This part closes either end of a pallet shuttle's frame and carries what is mounted there. Positions are from the centreline, and down from the lowered lifting surface.

- Frame walls, 10 mm thick, at ±305 and ±440; each has a tab 20 high and 5 long at 94 down.
- Floor underside: 166 down.
- Buffers (M6) at ±472, 84 down: 19 kN each; a rib behind, at 97, backs them.
- Cover posts (M5): ±331 at 68, ±280 at 87.
- Controls and leads, up to 40 high, pass through from 55 to 250 each side, at 87; thin leads at the centre.
- Sensors 30 × 16 at ±331, 131 down, with M3 feet 9 either side and 22 lower.
- Distance sensor, 52 wide, at 41; M3 feet at 38 across, 37 and 49 down.
- Aerial stud M10 at −385, 85.
- Corner covers stand 0.5 in front of its outer face, 1000 wide overall, down to 190.
- Fascia between them: pushed on from outside, its top sheet passes over the plate from 26 to 28 down, and its bottom sheet passes under at 166. Four M5 nuts hang below the top sheet at ±48 and ±143, 8.7 across and 2 high.
- 300 a year.

Nearly everything here is a hole or an edge in one plane, so it is a laser-cut plate, 6 mm S235. That thickness gives the M5 and M6 posts about one diameter of thread. It couldn't carry a buffer's 19 kN alone, 27 mm outside the side wall; the rib behind does that.

The outline follows the corner covers about 1 mm inside them, 998 wide, and steps down at the corners to 189. Slots of 10.25 × 20.25 take the walls' tabs and set their spacing for welding.

Two 202 × 48 windows pass the controls and leave a web between them, with a 20 mm hole for the centre leads. A notch 62 wide, open at the top, takes the distance sensor. The lower sensor windows are 36 × 19, so the sensors' tails can swing when they are aimed.

The twelve threads are tapped after welding, so that spatter and weld pull don't spoil them. Their places are those of the laser-cut holes, and shift with the plate if it pulls. One drawing serves both ends.

The part in build123d (millimetres):

```python
"""End plate, seen from outside: x to the right of the centreline, y up from the lowered lifting surface, so depths are negative. The outer face is at z = 0."""

from build123d import *

WALL_T = 10
PLATE_T = 6
SIDE_X, INNER_X = 435, 300  # inner faces of the side plates and the inner walls
WALL_TOP = -26
BELLY = -166
WALL_TAB = (5, 20)
TAB_Z = -94
TAB_PLAY = 0.25
DECK_SCREW_X = (-143, -48, 48, 143)
CAP_IN, CAP_OUT, CAP_TOP, SHOULDER_X = 251.5, 500, -10, 297
WING_Z = -112
BLOCK_X = (329, 445)
CAP_BOTTOM = -190
CAP_SCREW = (331, -68)
SLOT_AT = (331, -131)
BUFFER_AT = (472, -84)
AERIAL_AT = (-385, -85)
FASCIA_T = 2
RANGER_Z = -41
PANEL_Z = -87
PANEL_SCREW_X = 280
LANE_SENSOR = (30, 16)
LANE_FEET = [(x, -22) for x in (-9, 9)]
RANGER_FEET = [(38, RANGER_Z - 2 + s * 6) for s in (1, -1)]
RANGER_NOTCH = (62, -57)
CLEAR = {3: 3.4, 4: 4.5, 5: 5.5, 6: 6.6, 8: 9, 10: 11, 12: 13.5, 14: 15.5}
SIDES = (1, -1)
END_TAPS = [tap for s in SIDES for tap in [(s * CAP_SCREW[0], CAP_SCREW[1], 5), (s * PANEL_SCREW_X, PANEL_Z, 5), (s * BUFFER_AT[0], BUFFER_AT[1], 6),
                                           *[(s * SLOT_AT[0] + x, SLOT_AT[1] + z, 3) for x, z in LANE_FEET]]] + [(*foot, 3) for foot in RANGER_FEET]


def outline(corners):
    """A face through corners (x, y) or (x, y, radius)."""
    if sum(a[0] * b[1] - a[1] * b[0] for a, b in zip(corners, [*corners[1:], corners[0]])) < 0:
        corners = corners[::-1]
    with BuildSketch(mode=Mode.PRIVATE) as face:
        Polygon(*[c[:2] for c in corners], align=None)
        for x, y, *radius in corners:
            if radius and radius[0]:
                fillet(face.vertices().sort_by_distance((x, y, 0))[0], radius[0])
    return face.sketch


def mirrored(half):
    """The corners of a whole outline from those of its right half."""
    return [*half, *[(-x, *rest) for x, *rest in reversed(half) if x]]


top, inset = WALL_TOP - FASCIA_T, 1
half = [(BLOCK_X[0] - 2, BELLY), (BLOCK_X[0] + 4, CAP_BOTTOM + inset, 8), (BLOCK_X[1] - inset, CAP_BOTTOM + inset, 9), (BLOCK_X[1] - inset, WING_Z + inset, 5),
        (CAP_OUT - inset, WING_Z + inset, 25), (CAP_OUT - inset, CAP_TOP - inset, 21), (SHOULDER_X, CAP_TOP - inset, 19), (CAP_IN + 1, top)]
with BuildPart() as plate:
    with BuildSketch():
        add(outline(mirrored(half)))
        with Locations([(s * 153, PANEL_Z) for s in SIDES]):
            RectangleRounded(202, 48, 6, mode=Mode.SUBTRACT)  # the controls reach through
        with Locations((0, PANEL_Z)):
            Circle(10, mode=Mode.SUBTRACT)
        with Locations((0, top)):
            RectangleRounded(RANGER_NOTCH[0], 2 * (top - RANGER_NOTCH[1]), 3, mode=Mode.SUBTRACT)  # distance sensor
        with Locations([(x, top) for x in DECK_SCREW_X]):
            RectangleRounded(12, 7, 2, mode=Mode.SUBTRACT)  # the fascia's nuts pass
        with Locations([(s * SLOT_AT[0], SLOT_AT[1]) for s in SIDES]):
            RectangleRounded(LANE_SENSOR[0] + 6, LANE_SENSOR[1] + 3, 2, mode=Mode.SUBTRACT)  # the lane sensor's tail swings here
        with Locations([(s * (x + WALL_T / 2), TAB_Z) for x in (INNER_X, SIDE_X) for s in SIDES]):
            Rectangle(WALL_T + TAB_PLAY, WALL_TAB[1] + TAB_PLAY, mode=Mode.SUBTRACT)
        with Locations(AERIAL_AT):
            Circle(CLEAR[10] / 2, mode=Mode.SUBTRACT)
        for x, z, thread in END_TAPS:
            with Locations((x, z)):
                Circle(thread / 2, mode=Mode.SUBTRACT)
    extrude(amount=-PLATE_T)

result = plate.part
```
